I need the load-bearing core of a serving robot's left arm, hidden inside a plastic shell. The arm never moves. Yearly need: 150.

Datum is the shoulder axis, which runs level across the robot, at the robot's middle. The core starts beside the mast, 20 mm out. A clamp with a 25 mm round bore grips it from 28 to 72 mm out, and an M6 safety bolt crosses it from front to back at 50 mm. Before tightening, the arm must turn about 2 degrees each way to level the tray.

The shell's elbow is 197 mm out, 16 mm ahead and 324 mm down. From there the core rises toward the wrist, 148 mm out, 325 mm ahead and 204 mm down. It ends 29 mm short of the wrist, where a steel strip of 19.3 x 7.94 mm is welded in.

The worst tray load makes 72 N m about the shoulder axis.

One bent tube follows the whole path without a joint. The clamp sets its outside at 25 mm. With a 2 mm wall the bore is 21 mm, which just takes the hand's strip, 20.9 mm over its corners.

The section modulus is 770 mm³, so 72 N m gives 93 MPa in bending. S235 stands that more than twice over, and it bends and welds easily.

There are two bends, at shoulder and elbow, both with a 50 mm centre-line radius, twice the diameter. The forearm runs 306 mm from the elbow's corner, rising 21 degrees and turning 9 degrees inward.

The cross hole is 7 mm for the 6 mm bolt. Half a millimetre of play at a radius of 12.5 mm gives the 2 degrees for levelling, and the bolt still catches the arm if the clamp is slack.

The part in CadQuery (millimetres):

```python
"""Arm tube left. The origin is on the floor under the robot's middle, 1208 below the shoulder axis; x runs out to the left, y to the back and z up."""

import math
import cadquery as cq

SHOULDER_Z = 1208
MAST = 40
ARM_X = 197
ELBOW, FORE_RISE, FORE_YAW = (ARM_X, -16, 884), 21, 9
ARM_TUBE_D, ARM_TUBE_WALL, ARM_BEND, ARM_TUBE_START, FORE_TUBE = 25, 2, 50, MAST / 2, 306
CLAMP_X = 50
BOLT_HOLE = 7  # round the M6 safety bolt: it leaves 2 degrees each way to level the tray, and the bolt holds the arm if the clamp is left slack


def bent_path(points, radius):
    """A wire through points, with each corner rounded to radius."""
    edges = []
    start = points[0]
    for before, corner, after in zip(points, points[1:], points[2:]):
        way_in = (corner - before).normalized()
        way_out = (after - corner).normalized()
        setback = radius * math.tan(way_in.getAngle(way_out) / 2)
        bend_start = corner - way_in * setback
        bend_end = corner + way_out * setback
        edges.append(cq.Edge.makeLine(start, bend_start))
        edges.append(cq.Edge.makeTangentArc(bend_start, way_in, bend_end))
        start = bend_end
    edges.append(cq.Edge.makeLine(start, points[-1]))
    return cq.Wire.assembleEdges(edges)


FORE_FLAT = cq.Vector(-math.sin(math.radians(FORE_YAW)), -math.cos(math.radians(FORE_YAW)), 0)
FORE_WAY = FORE_FLAT * math.cos(math.radians(FORE_RISE)) + cq.Vector(0, 0, math.sin(math.radians(FORE_RISE)))
ARM_PATH = [
    cq.Vector(ARM_TUBE_START, 0, SHOULDER_Z),
    cq.Vector(ARM_X, 0, SHOULDER_Z),
    cq.Vector(ELBOW),
    cq.Vector(ELBOW) + FORE_WAY * FORE_TUBE,
]
side = 1

path = bent_path([cq.Vector(side * p.x, p.y, p.z) for p in ARM_PATH], ARM_BEND)
bolt_hole = (
    cq.Workplane("XZ", origin=(side * CLAMP_X, 0, SHOULDER_Z))
    .circle(BOLT_HOLE / 2)
    .extrude(ARM_TUBE_D, both=True)
)
tube = (
    cq.Workplane("YZ", origin=(side * ARM_TUBE_START, 0, SHOULDER_Z))
    .circle(ARM_TUBE_D / 2)
    .circle(ARM_TUBE_D / 2 - ARM_TUBE_WALL)
    .sweep(path)
    .cut(bolt_hole)
)

result = tube
```
